The blown powder duct of a forestry drone ends in the open, about 120 mm above the ground beside the aircraft, where crew and branches can touch it. An end piece is wanted for its 6061 aluminium tube, 35 mm outside with a 1 mm wall, that opens the stream to a mouth of at least 38 mm, stiffens the rim and leaves no cutting edge. It may reach at most 20 mm beyond the tube's end. Powder passes at about 27 m/s, the weather is damp, and two per aircraft make 240 a year.

A thin tube end dents easily and cuts, so the piece adds a wider rim, no thicker at its end than the tube but stiffened by the thicker cone behind it. It is turned from 6061 tube, the same alloy as the duct, to which it is welded. Belling the tube itself would need a forming tool and would thin the edge.

A 6 mm spigot of 32.9 mm diameter slips into the tube and centres it. Outside, the first 3 mm stay at 35 mm, so the weld runs between two equal diameters. The piece then widens to 44 mm and ends 13 mm beyond the tube.

Inside, the bore opens from 30.9 to 42 mm over 11 mm. At 27 degrees to the axis the air won't follow the wall all the way, so this lets the stream spread but recovers no pressure. The cone's wall is about 1.4 mm thick and the rim 1 mm; tumbling rounds its edges.

The part in CadQuery (millimetres):

```python
"""Flare."""

import cadquery as cq

PIPE_D = 35
PIPE_TO = 760
FLARE_D = 44
FLARE_TO = 773
PIPE_WALL, SPIGOT_L, SPIGOT_WALL, SPIGOT_PLAY = 1, 6, 1, 0.1


def lathe(profile):
    """A solid of revolution about Z from (radius, z) corners."""
    return cq.Workplane("XZ").polyline(profile).close().revolve(360, (0, 0), (0, 1))


PIPE_SPIGOT = (PIPE_D - SPIGOT_PLAY) / 2 - PIPE_WALL

length, r = FLARE_TO - PIPE_TO, PIPE_SPIGOT

result = lathe([(r - SPIGOT_WALL, -SPIGOT_L), (r - 0.3, -SPIGOT_L), (r, 0.3 - SPIGOT_L), (r, 0), (PIPE_D / 2, 0), (PIPE_D / 2, 3), (FLARE_D / 2, length - 1), (FLARE_D / 2, length),
              (FLARE_D / 2 - PIPE_WALL, length), (r - SPIGOT_WALL, 2)])
```
